Each power terminal of a 48 V battery takes 150 A through the front panel, from a copper bar inside to a cable lug outside, with no plastic in either joint. Measured from the panel's outer face, its insulator reaches from 13.5 mm outside to 7.5 inside, with a bore of at least 12.4 and, from 7.5 outward, a hexagonal pocket 16.2 across flats at the floor; a backing plate ends 8 inside, where a disc spring of 12.2 bore, 1.9 high as fitted, has to press the stack together with 1.1 kN. The lug, up to 4 thick with an 8.4 hole, lies 14.5 outside and is tightened with 6 N m, the 3 mm bar with its 6.6 hole lies 17 inside, and four terminals a battery make 1,200 a year.

Brass C360 conducts well enough here and turns freely. The stud starts as 16 mm hexagon bar, so the collar's flats need no milling. They sit 6 mm deep in the pocket, which takes the nut's torque.

The collar stands 1 mm proud of the insulator, so the lug lies on brass. The M8 end is 16 long: lug 4, washer 1.6, spring washer 2 and nut 6.8 make 14.4. At 6 N m the pull is about 6 / (0.2 × 0.008) = 3.8 kN, or 124 MPa in the 6.2 mm undercut.

The tail is M12 × 1.25. A thin nut on the disc spring ends 15.9 behind the panel's face and the tail at 17, so the bar meets the end face and not the nut. An M6 thread 14 deep holds the bar. Round it, the tail's core leaves 58 mm², or 2.6 A/mm².

The part in OpenSCAD (millimetres):

```openscad
// Terminal stud. Outside, the lug lies on its collar; inside, the bridge is bolted on its end face. The nut on its tail only holds it in the panel.
// Origin: in the panel's face.

$fn = 96;

// the stud's hexagon; heights are from the panel's face
COLLAR_AF = 16;
COLLAR_D = 18.5;
COLLAR_TOP = 14.5;
COLLAR_CHAMFER = 1;
// it sits 6 deep in the insulator, which takes the nuts' torque
COLLAR_SEAT = 7.5;
COLLAR_LEAD_IN = 1.5;
// M8, for lugs with 8.4 holes, up to 4 thick under a plain washer
STUD_D = 8;
STUD_TIP = 30.5;
STUD_CHAMFER = 1;
STUD_RELIEF = [6.2, 2];  // the M8's undercut: across, long
TAIL_D = 12;
TAIL_CHAMFER = 0.8;
STUD_TAIL = 17;
// M6 in its end, for the bridge; the drill: across, deep, point
TAIL_SCREW = 6;
TAIL_TAPPED = 14;
TAIL_DRILL = [5, 16.5, 118];

eps = 0.01;

drill = TAIL_DRILL[0];
deep = TAIL_DRILL[1];
point = TAIL_DRILL[2];
neck = STUD_RELIEF[0];
relief = STUD_RELIEF[1];

module turned_blank() {
    rotate_extrude()
        polygon([
            [0, -STUD_TAIL],
            [TAIL_D / 2 - TAIL_CHAMFER, -STUD_TAIL],
            [TAIL_D / 2, -STUD_TAIL + TAIL_CHAMFER],
            [TAIL_D / 2, COLLAR_SEAT],
            [COLLAR_D / 2 - COLLAR_LEAD_IN, COLLAR_SEAT],
            [COLLAR_D / 2, COLLAR_SEAT + COLLAR_LEAD_IN],
            [COLLAR_D / 2, COLLAR_TOP - COLLAR_CHAMFER],
            [COLLAR_D / 2 - COLLAR_CHAMFER, COLLAR_TOP],
            [neck / 2, COLLAR_TOP],
            [neck / 2, COLLAR_TOP + relief],
            [STUD_D / 2, COLLAR_TOP + relief],
            [STUD_D / 2, STUD_TIP - STUD_CHAMFER],
            [STUD_D / 2 - STUD_CHAMFER, STUD_TIP],
            [0, STUD_TIP]
        ]);
}

module hexagon() {
    linear_extrude(height = 2 * STUD_TIP + 2 * eps, center = true)
        circle(r = COLLAR_AF / 2 / cos(30), $fn = 6);
}

module tapped_hole() {
    rotate_extrude()
        polygon([
            [0, -eps],
            [TAIL_SCREW / 2, -eps],
            [TAIL_SCREW / 2, TAIL_TAPPED],
            [drill / 2, TAIL_TAPPED],
            [drill / 2, deep],
            [0, deep + drill / 2 / tan(point / 2)]
        ]);
}

difference() {
    intersection() {
        turned_blank();
        hexagon();
    }
    translate([0, 0, -STUD_TAIL])
        tapped_hole();
}
```
